- Carries the battery of a small unmanned aircraft. The pack hangs underneath: 77 mm wide, 146 mm long, 1.95 kg.
- Datum: front face of the rear bulkhead, on the centre line; distances run forward.
- Two side frames, 3 mm thick with inner faces 86 mm apart, hold this part. Each has three slots, 26.3 × 3.2 mm, centred at 22, 87 and 151 mm.
- The pack's rear end can be set anywhere from 0 to 24 mm.
- Two straps, 20 × 1.5 mm, go round pack and tray at 51 and 123 mm.
- A cable bundle 14 mm wide runs lengthwise over the top and is tied down at 181 mm with a 3.6 mm cable tie.
- Landing: 8 g downwards, about 155 N. Another part takes the pack's forward surge.
- Damp air, 0 to 40 °C.
- 30 a year.

The frames' slots call for a flat plate 3 mm thick, so this is laser-cut plywood, varnished except where it is glued. Three pairs of tabs, 26 mm long, reach through to the frames' outer faces.

The straps need a way past the edges. Notches 22 mm long and 4.5 mm deep sit between the tabs, and the frames close them. The rear strap is loaded most when the pack's rear end is at 0: the pack's middle is then at 73 mm, and the strap at 51 mm takes 155 × (123 − 73) / (123 − 51) = 108 N. Each of its two legs pulls about 54 N, less than 5 mm from a frame, so the plate hardly bends.

Three rounded windows, 52 mm wide, take out weight. They leave solid bars 28 mm wide under the 20 mm straps. Two small slots, 16.2 mm apart, take the cable tie.

The model, in CadQuery:

```python
"""Battery tray.

y = 73 is the brief's datum, the front face of the rear bulkhead; y runs forward. The pack hangs below z = 0.
"""

import cadquery as cq

PLY = 3
FRAME_X = 43
TAB = 26
BATTERY_TRAY = (80, 262)
BATTERY_TABS = (95, 160, 224)
BATTERY = (77, 146, 82)
STRAP_Y = (124, 196)
STRAP_W = 20
TIE_W = 3.6
TIE_T = 1.2
BUNDLE_W = 14
HARNESS_Y = 254

strap_depth = FRAME_X - BATTERY[0] / 2
strap_x = (FRAME_X + BATTERY[0] / 2) / 2

tray = (
    cq.Workplane("XY")
    .moveTo(0, sum(BATTERY_TRAY) / 2)
    .rect(2 * FRAME_X, BATTERY_TRAY[1] - BATTERY_TRAY[0])
    .extrude(PLY)
    .pushPoints([(0, y) for y in BATTERY_TABS])
    .rect(2 * (FRAME_X + PLY), TAB)
    .extrude(PLY)
    .pushPoints([(s * (BUNDLE_W + TIE_T + 1) / 2, HARNESS_Y) for s in (-1, 1)])
    .rect(TIE_T + 1, TIE_W + 1)
    .cutThruAll()
    .pushPoints([(s * strap_x, y) for y in STRAP_Y for s in (-1, 1)])
    .rect(strap_depth, STRAP_W + 2)
    .cutThruAll()
)

for y, length in ((99, 22), (160, 44), (225, 30)):
    window = (
        cq.Workplane("XY")
        .box(52, length, PLY, centered=(True, True, False))
        .edges("|Z")
        .fillet(10)
        .translate((0, y, 0))
    )
    tray = tray.cut(window)

result = tray
```
